A servo motor's shaft, one of 8,000 a year, turns at 4,000 rpm and takes 3.4 N m in a jam, with a belt pulling 150 N at the middle of its output end, which is 9 k6 x 20, plain, with an M3 centre thread. Counted back from the mounting face, where that end begins, it carries a bearing of 12 mm bore at 7 to 15 mm, a rotor core of 14 mm bore at 35.5 to 95.5 mm with a 2.5 mm plate at each end, a bearing of 10 mm bore at 126 to 134 mm that fixes it lengthwise, and a resolver rotor of 8 mm bore at 139.6 to 155.6 mm. The core is in three equal packs that must share one angular reference; packs, rear bearing and resolver go on from the rear.

The output end is the thinnest loaded part. At its root the belt gives 150 x 10 = 1,500 N mm, or 21 MPa bending, and 3.4 N m gives 24 MPa shear. Plain C45 carries that, turned from 16 mm bar and ground on the seats.

The 16 mm collar, from 15 to 33 mm, stops the front bearing on one side and the front plate on the other. Behind it each step is smaller: 14, 12.8, 10 and 8 mm. So every part slides over the seats behind its own.

A keyseat 36 mm long, centred on the core, reaches all three packs and gives them their common reference. A shoulder and a circlip groove at 134 mm hold the rear bearing.

The shaft stops at 155 mm, 0.6 mm inside the resolver rotor, so a washer under an M5 screw in the end draws that rotor against its shoulder.

The model, in OpenSCAD:

```openscad
// Shaft.

$fn = 96;
eps = 0.01;

HOUSING_Y = 26;
REAR_Y = 105;
TAP_DRILL = [[3, 2.5], [5, 4.2]];
PITCH = [[3, 0.5], [5, 0.8]];
FRONT_BEARING = [12, 17.1, 28, 8];  // 6001: bore, inner ring, outside, width
FRONT_BEARING_Y = 7;
SHEET = 0.5;
SHEETS = 120;
STACK = SHEET * SHEETS;
STACK_Y = (HOUSING_Y + REAR_Y - STACK) / 2;
CORE_BORE = 14;
CORE_PLAY = 0.03;
KEY_W = 3;
KEY_L = 36;
KEY_SUNK = 1.8;
KEY_Y = STACK_Y + STACK / 2;
PLATE_T = 2.5;
SHAFT_D = 9;
SHAFT_K6 = 0.005;
SHAFT_L = 20;
SHAFT_THREAD = 9;
CENTRE_D = [[3, 5], [5, 6.5]];  // mouth of the centre, by its thread
COLLAR_D = 16;
WAIST_D = 12.8;
WAIST_Y = 100;
BEARING_FIT = 0.004;
REAR_BEARING = [10, 15.1, 26, 8];  // 6000
REAR_BEARING_Y = 126;
SHAFT_CLIP = [9.6, 1.1, 1];
SHAFT_END_Y = 155;
END_THREAD = 10.5;
RESOLVER_Y = 139.6;
RESOLVER_BORE = 8;
RESOLVER_PLAY = 0.02;

function lean(length, degrees) = length * tan(degrees);

// Section of a blind tapped hole that runs down from z = 0: thread, run-out and drill point.
module tapped(d, depth) {
    core = lookup(d, TAP_DRILL) / 2;
    floor_z = depth + 2 * lookup(d, PITCH);
    polygon([[0, eps], [d / 2, eps], [d / 2, -depth], [core, -depth],
             [core, -floor_z], [0, -floor_z - lean(core, 20)]]);
}

// 60 degree centre
module centre(d) {
    r = lookup(d, CENTRE_D) / 2;
    polygon([[0, eps], [r, eps], [r, 0], [0, -lean(r, 60)]]);
}

module tapped_hole(d, depth) {
    rotate_extrude() {
        tapped(d, depth);
        centre(d);
    }
}

PLATE_Y = STACK_Y - PLATE_T;
COLLAR_Y = FRONT_BEARING_Y + FRONT_BEARING[3];
SHAFT_CLIP_Y = REAR_BEARING_Y + REAR_BEARING[3];
SHAFT_STEPS = [  // diameter, from, to
    [SHAFT_D + SHAFT_K6, -SHAFT_L, 0],
    [FRONT_BEARING[0] + BEARING_FIT, 0, COLLAR_Y],
    [COLLAR_D, COLLAR_Y, PLATE_Y],
    [CORE_BORE - CORE_PLAY, PLATE_Y, WAIST_Y],
    [WAIST_D, WAIST_Y, REAR_BEARING_Y],
    [REAR_BEARING[0] + BEARING_FIT, REAR_BEARING_Y, RESOLVER_Y],
    [RESOLVER_BORE - RESOLVER_PLAY, RESOLVER_Y, SHAFT_END_Y]
];
SHAFT_CHAMFER = 0.3;

// From the front end to the rear; each step has a lead-in on the side from which its part goes on.
function shaft_profile() = [
    for (step = SHAFT_STEPS)
        let (r = step[0] / 2, start = step[1], end = step[2], c = SHAFT_CHAMFER)
        each concat(
            start <= COLLAR_Y ? [[r - c, start], [r, start + c]] : [[r, start]],
            end > COLLAR_Y ? [[r, end - c], [r - c, end]] : [[r, end]]
        )
];

module key_seat() {
    translate([CORE_BORE / 2 - KEY_SUNK, 0, KEY_Y])
        rotate([0, 90, 0])
            linear_extrude(KEY_W)
                hull()
                    for (side = [-1, 1])
                        translate([side * (KEY_L - KEY_W) / 2, 0])
                            circle(d = KEY_W);
}

module clip_groove() {
    groove_r = SHAFT_CLIP[0] / 2;
    rotate_extrude()
        translate([groove_r, SHAFT_CLIP_Y])
            square([COLLAR_D - groove_r, SHAFT_CLIP[1]]);
}

module shaft() {
    difference() {
        rotate_extrude()
            polygon(concat([[0, -SHAFT_L]], shaft_profile(), [[0, SHAFT_END_Y]]));
        clip_groove();
        translate([0, 0, -SHAFT_L])
            rotate([180, 0, 0])
                tapped_hole(3, SHAFT_THREAD);
        translate([0, 0, SHAFT_END_Y])
            tapped_hole(5, END_THREAD);
        key_seat();
    }
}

shaft();
```
